A moulded nylon propeller needs a metal thread in its hub, and this is that insert. Measure up from the shaft's collar, an 8 mm face at z = 0. Above it the shaft has a plain relief to z = 1.5, then a right-hand M6 x 1 thread to z = 8.

The nylon hub is 16 mm in diameter and runs from z = 6 to 12. It is moulded around the insert, so nylon must not get into the thread. The propeller pulls up with 14 N and resists turning with 0.25 N m, and neither may loosen the insert in the hub. Users spin the propeller on by hand, many times over. Make it for 1,000 pieces a year.

The insert has two jobs in the nylon: not to pull through and not to turn. Above z = 7 the 10 mm body narrows to a 9 mm neck, and above that comes an 11 mm head. Nylon fills the neck and bears under the head, which takes the thrust. Two flats, 9.6 mm apart on the head, take the torque.

It is turned from 6061-T6, with the flats milled. The top is closed by 1 mm of metal, so nylon can't enter there. The thread is 9.5 mm deep and the drilling 11 mm, while the shaft ends at 8 mm, so the insert always seats on the collar before the shaft bottoms. The drilling has a flat floor and must be finished with a flat-bottomed drill: an ordinary 5 mm drill has a point 1.5 mm long, which would break through the 1 mm top and let nylon in. The 10 mm body leaves 2 mm of wall round the thread, and its lower part carries the hub 6 mm above the collar.

The model, in CadQuery:

```python
"""Hub nut right."""

import cadquery as cq

PROP_THREAD = 6
NUT_D, NUT_H, NUT_NECK_D, NUT_HEAD_D, NUT_HEAD_H, NUT_FLATS = 10, 12, 9, 11, 2.5, 9.6
NUT_THREAD_DEPTH, NUT_DRILL, NUT_DRILL_DEPTH = 9.5, 5, 11
HUB_Z = 6

threaded = True

neck = NUT_H - NUT_HEAD_H
bore = [
    (0, NUT_DRILL_DEPTH),
    (NUT_DRILL / 2, NUT_DRILL_DEPTH),
    (NUT_DRILL / 2, NUT_THREAD_DEPTH),
    (PROP_THREAD / 2, NUT_THREAD_DEPTH),
    (PROP_THREAD / 2, 0),
] if threaded else [(0, 0)]

nut = (
    cq.Workplane("XZ")
    .polyline([
        *bore,
        (NUT_D / 2 - 0.3, 0),
        (NUT_D / 2, 0.3),
        (NUT_D / 2, HUB_Z + 1),
        (NUT_NECK_D / 2, HUB_Z + 1),
        (NUT_NECK_D / 2, neck),
        (NUT_HEAD_D / 2, neck),
        (NUT_HEAD_D / 2, NUT_H),
        (0, NUT_H),
    ])
    .close()
    .revolve(360, (0, 0, 0), (0, 1, 0))
)

flats = (
    cq.Workplane("XY")
    .workplane(offset=neck)
    .pushPoints([(0, s * (NUT_FLATS / 2 + 2)) for s in (-1, 1)])
    .rect(NUT_HEAD_D, 4)
    .extrude(NUT_HEAD_H)
)

result = nut.cut(flats)
```
